Between the hot steel feet of a pipe welder's heating head and the roof of its control box goes a heat barrier, one per tool and 20,000 a year. From the middle of the roof, which measures 102 × 45 mm, the feet cover two strips from y 7.5 to 20 mm on either side, about 77 mm long, and the guard's side walls stand at x ±41.5; M4 screws clamp the feet at x ±30.5, y ±15. Five cable grommets with 12 mm collars stand along y 0 at 13 mm pitch, and the feet may be taken to be as hot as the heating plate, 300 °C.

At 300 °C under a screw's clamp, rubber and common plastics are ruled out. Flexible mica sheet stands the heat and can be cut on a simple steel-rule die.

The pad is 85 × 41 mm, so it reaches 1 mm past the guard's side walls and 0.5 mm past the feet. It is 2 mm thick.

A window of 42 × 33 mm removes much of the contact between the screws, so the feet bear mainly round their screws and pass less heat. A slot 13 mm wide and 65 mm long clears the grommet collars by 0.5 mm. The window leaves webs 4 mm wide along the long edges, and its corners have a 3 mm radius, because mica tears from sharp ones.

The part in build123d (millimetres):

```python
"""Insulating pad."""

from build123d import *

M4_CLEAR = 4.5
LEG_X = 13
GROMMETS = [step * LEG_X for step in range(-2, 3)]  # for cut-out, live, capillary, neutral and earth
PAD_W, PAD_D, PAD_T, PAD_R = 85, 41, 2, 3
PAD_SLOT = 13  # round the grommets
WINDOW_W, WINDOW_D = 42, 33  # the feet bear mainly round their screws, and pass less heat
SCREW_X = 30.5
FOOT_SCREW_Y = 15
FOOT_SCREWS = [(x, y) for x in (-SCREW_X, SCREW_X) for y in (-FOOT_SCREW_Y, FOOT_SCREW_Y)]

with BuildPart() as pad:
    with BuildSketch():
        RectangleRounded(PAD_W, PAD_D, PAD_R)
        SlotCenterToCenter(2 * GROMMETS[-1], PAD_SLOT, mode=Mode.SUBTRACT)
        RectangleRounded(WINDOW_W, WINDOW_D, PAD_R, mode=Mode.SUBTRACT)
        with Locations(*FOOT_SCREWS):
            Circle(M4_CLEAR / 2, mode=Mode.SUBTRACT)
    extrude(amount=PAD_T)

result = pad.part
```
